- Gives a 0.5 kg classroom robot its grip on smooth floors, mats and a 1:12 ramp.
- Datum: the wheel's axis and the hub's middle plane. The axle runs 21 mm above the floor.
- Hub: a flange 35 in diameter and 1.2 thick on the middle plane. Each side has twelve lugs, 4 wide, out to 34.7 in diameter and 4.1 from the plane. The two rows are staggered by 15°. Between the lugs the hub is 26.8 in diameter.
- The tyre goes on by hand, without glue, and must not slip at 0.071 N m.
- Load about 2.5 N per wheel, push up to 2.5 N.
- It turns in a plate's window that reaches 10.9 inward and 10.5 outward of the middle plane and is 43.6 long.
- Dry, 10 to 35 °C; 6,000 a year.

Natural rubber grips smooth floors and stretches far enough to be pulled over the lugs by hand. The axle height fixes the diameter at 42 mm. A width of 19 mm leaves 1.0 mm to the window on the outside and 1.4 mm on the inside.

The inner channel is 34.2 mm in diameter against the hub's 35, so the tyre sits stretched by 2 %. Friction alone is not trusted with the stall torque: twelve keys on each side stand 1 mm into the gaps between the lugs. Two lips close the channel and hold the tyre sideways.

The tread has 18 wavy grooves, 2.7 mm wide and 2 mm deep, which leaves 1.9 mm of rubber over the channel. The mould parts round the middle of the tread, where a 0.9 mm web crosses the grooves. A loose core forms the channel, and the finished tyre is stretched off it.

The model, in CadQuery:

```python
"""Tyre."""

import math

import cadquery as cq

SIDES = (-1, 1)
TYRE_D, TYRE_W, TYRE_SHOULDER_R, TYRE_MOUTH_R, TYRE_GRIP = 42, 19, 18.3, 14.5, 0.8
GROOVES, GROOVE_W, GROOVE_DEPTH, GROOVE_SWING, GROOVE_PHASE, SEAM_W = 18, 2.7, 2, 1.35, 8, 0.9
HUB_D = 35
HUB_RING_D = 26.8
LUGS = 12
LUG_W = 4
LUG_SPAN = 8.2
FLANGE_T = 1.2


def tyre_section(crown_r, shoulder_r, round_w):
    """Half a cross-section through the tyre, with its two lips and the channel for the hub's lugs."""
    half, lip_r, lugs, channel_r = TYRE_W / 2, HUB_RING_D / 2 + 0.1, LUG_SPAN / 2, (HUB_D - TYRE_GRIP) / 2
    return (
        cq.Workplane("XZ")
        .polyline([(shoulder_r, half), (TYRE_MOUTH_R, half), (lip_r, lugs), (channel_r, lugs), (channel_r, -lugs),
                   (lip_r, -lugs), (TYRE_MOUTH_R, -half), (shoulder_r, -half)])
        .bezier([(crown_r, 0.7 - half), (crown_r, round_w - half)], includeCurrent=True)
        .lineTo(crown_r, half - round_w)
        .bezier([(crown_r, half - 0.7), (shoulder_r, half)], includeCurrent=True)
        .close()
    )


# one wave across the tread
wave = [(-0.3, -TYRE_W / 2 - 0.5), (-1, -0.29 * TYRE_W), (0, 0), (1, 0.29 * TYRE_W), (0.3, TYRE_W / 2 + 0.5)]
flanks = [[(a * GROOVE_SWING + s * GROOVE_W / 2, z) for a, z in wave] for s in SIDES]
carcass = tyre_section(TYRE_D / 2 - GROOVE_DEPTH, TYRE_SHOULDER_R - 0.4, 2).revolve(360, (0, 0, 0), (0, 1, 0))
cutter = (
    cq.Workplane("YZ", origin=(TYRE_MOUTH_R + 2, 0, 0))
    .spline(flanks[0])
    .lineTo(*flanks[1][-1])
    .spline(flanks[1][-2::-1], includeCurrent=True)
    .close()
    .extrude(6)
    .cut(carcass)
    .cut(cq.Workplane("XY").cylinder(SEAM_W, TYRE_D))  # a thin web along the mould's parting line crosses the grooves
)

tyre = tyre_section(TYRE_D / 2, TYRE_SHOULDER_R, 5).revolve(360, (0, 0, 0), (0, 1, 0))
tyre = tyre.cut(cq.Workplane("XY").polarArray(0, GROOVE_PHASE, 360, GROOVES).eachpoint(cutter.val()))

key_outer = (LUG_W + 1) / 2
key_inner = key_outer - 2 / math.tan(math.radians(75))
for side, start in ((1, 0), (-1, 180 / LUGS)):  # keys between the hub's lugs
    key = (
        cq.Workplane("XY", origin=(0, 0, side * (FLANGE_T / 2 + 0.1)))
        .polyline([(1, -key_outer), (1, key_outer), (-1, key_inner), (-1, -key_inner)])
        .close()
        .extrude(side * LUG_SPAN / 2)
    )
    tyre = tyre.union(cq.Workplane("XY").polarArray(HUB_D / 2 - 0.4, start, 360, LUGS).eachpoint(key.val()))

result = tyre
```
